The hub of a folding pusher propeller needs a streamlined cap that also stops the folded blades.

Zero is the hub's flat rear face, and z runs along the shaft, away from it. A metal spigot of 4.12 mm diameter stands 2 mm out of that face. Its end is tapped M2.5 and takes an 8 mm pan-head screw with a 6 mm washer, fitted with thread locker. The hub is of glass-filled nylon and sits on the spigot's metal collar, 9.5 mm below its rear face. The blades swing on pins 15 mm either side of the shaft. When they lie straight back, their inner faces are 12.15 mm from the shaft axis at z = 0 and must rest on your part there. Top speed is 24,570 rpm. The screw must not loosen as the plastic creeps. It flies in sun and rain; we make 20,000 a year.

Creep is the main trap. A screw that clamps plastic loses its tension, so the washer must tighten on metal and only keep the cap from coming off. An inner floor of 2 mm, level with the spigot's end, would miss this, with nothing to spare. Wet nylon swells by up to 3%, here 0.06 mm, and moulding can add 0.05 mm. The hub's 9.5 mm, held back by the glass, swell by about 1%, or 0.1 mm, and moulding can add 0.05 mm there too. So such a floor could stand 0.26 mm proud and take the screw's load. The floor is therefore 1.7 mm thick and ends 0.3 mm short of the spigot's end, which leaves 0.04 mm at worst. When dry, the cap can slide about 0.3 mm along the spigot, and the blades still rest on its rim. It can also tilt by up to 2°, which moves its 2.1 g about 0.25 mm off the axis and pulls it aside by about 3.5 N at full speed. The spigot bears that, but a dry cap may buzz. The 4.2 mm bore centres it on the spigot.

The rim is 12.1 mm in radius, just inside the folded blades' faces, so they come to rest on it at 90°. A soaked rim grows by up to 0.36 mm and stops them about 5° sooner; they still rest on it, but drag a little more. From there the outside curves in over 19 mm to a narrow end. A well 6.4 mm across lets washer, screw and driver reach the floor.

Nylon 6 is chosen because thread locker can crack many other plastics. The wall is 1.3 mm, with a separate tube round the well, so most of the core is hollow. Where the two join at the tip, the plastic is still up to 2.9 mm thick and far from the gate, so it may sink or hold a void there. Nothing fits against it, and a void of 5 mm³ would pull the cap aside by only 0.2 N at full speed. At full speed the rim moves at 31 m/s, and the hoop stress is 1,140 × 31² = 1.1 MPa. It is moulded from the open side and gated on the rim.

CAD program (CadQuery, mm):

```python
"""Spinner. z = 0 lies on the rear face of the hub (the yoke)."""

import cadquery as cq

NOSE_D = 4.2
SPIGOT_END = 49
SPINNER_WASHER = (6, 2.7, 0.5)
YOKE_TOP = 47
SPINNER_R, SPINNER_L, SPINNER_WALL = 12.1, 19, 1.3

r, length, wall = SPINNER_R, SPINNER_L, SPINNER_WALL
well, floor = SPINNER_WASHER[0] / 2 + 0.2, SPIGOT_END - YOKE_TOP - 0.3  # short of the spigot's end, so that the washer never clamps swollen nylon
spinner = (
    cq.Workplane("XZ")
    .moveTo(r, 0)
    .threePointArc((r * 0.74, length / 2), (well + 0.9, length))
    .lineTo(well + 0.2, length)
    .lineTo(well, floor)
    .lineTo(NOSE_D / 2, floor)
    .lineTo(NOSE_D / 2, 0.3)
    .lineTo(NOSE_D / 2 + 0.3, 0)
    .lineTo(well + 1.1, 0)
    .lineTo(well + 1.3, 13.5)
    .lineTo(well + 2.4, 13.5)
    .threePointArc((r * 0.82 - wall, 7), (r - wall, 0))
    .close()
    .revolve(360, (0, 0), (0, 1))
)

result = spinner
```
